Conveyor rollers on a transport vehicle are linked by round belts at one end. This piece is that end of the roller. Distances count inward from the deck's side plate.

- It continues a stainless tube, 30 mm outside and 27 mm inside, and must run flush with it. The roller ends 3 mm from the plate.
- It turns on a 10 × 22 × 6 mm ball bearing, whose outer face is 6 mm from the plate. A fixed 10 mm axle runs through. A shield, 21 mm in diameter, enters 3 mm deep in front of the bearing.
- Belts are 5 mm thick and 210 mm long when free. They run in planes 46 and 78 mm from the plate, to rollers 75 mm away, and should be stretched by about 7 %.
- Loads slide over the roller and may not touch the belts.
- Worst load: 981 N on one roller, half of it at this end.
- Dripping water, daily wiping. 400 a year.

The belts need grooves far deeper than the tube's 1.5 mm wall, so this end is solid bar. I turn it from 30 mm bright stainless 304 and leave the outside as drawn, flush with the tube. A 26.8 mm spigot, 15 mm long, centres it for welding.

The stretch sets the groove. A root of 19 mm puts the belt's centre line at 24 mm, and its loop is 2 × 75 + π × 24 = 225 mm, 7 % over 210. The belt's outside is then 29 mm, 0.5 mm below the roller's surface.

The head is 92 mm long, which holds both grooves and leaves 14 mm before the tube. The inner groove is the weakest section, 19 mm outside and 12 mm inside. It is 69 mm from the bearing: 490 × 69 / 566 = 60 MPa.

The bearing seat is 0.015 mm under size, because the outer ring turns with the roller. It lies 3 mm deep, to take the shield.

CAD program (CadQuery, mm):

```python
"""Roller head. z = 0 is the tube's end, and z runs outward to the side plate at z = 95. ROLLER_END and GROOVES_X count from the roller's middle."""

import cadquery as cq

LEAD = 0.5  # lead-in chamfer
ROLLER_D = 30
ROLLER_WALL = 1.5
ROLLER_END = 320
HEAD_L = 92
SPIGOT_L = 15
GROOVES_X = (245, 277)
GROOVE_D = 19
GROOVE_R = 3
SMALL_BEARING_D = 22
SMALL_BEARING_W = 6
SMALL_BEARING_IN = 3


def turned(*points):
    """Revolves a half section of (diameter, z) points about Z."""
    return cq.Workplane("XZ").polyline([(d / 2, z) for d, z in points]).close().revolve(360, (0, 0, 0), (0, 1, 0))


TUBE_BORE = ROLLER_D - 2 * ROLLER_WALL


def roller_end(length, d):
    """A spigot for the tube, and a seat for the bearing at the outer end."""
    spigot, seat, bore = TUBE_BORE - 0.2, length - SMALL_BEARING_IN - SMALL_BEARING_W, SMALL_BEARING_D - 0.015  # N7, as the outer ring turns
    return turned((12, -SPIGOT_L), (spigot - 2, -SPIGOT_L), (spigot, 1 - SPIGOT_L), (spigot, 0), (d, 0), (d, length - LEAD), (d - 2 * LEAD, length),
                  (bore + 2 * LEAD, length), (bore, length - LEAD), (bore, seat), (18, seat), (18, seat - 1), (12, seat - 1))


grooves = (
    cq.Workplane("XZ")
    .pushPoints([(GROOVE_D / 2 + GROOVE_R + 5, x - ROLLER_END + HEAD_L) for x in GROOVES_X])
    .slot2D(10 + 2 * GROOVE_R, 2 * GROOVE_R)
    .revolve(360, (0, 0, 0), (0, 1, 0))
)
head = roller_end(HEAD_L, ROLLER_D).cut(grooves)

result = head
```
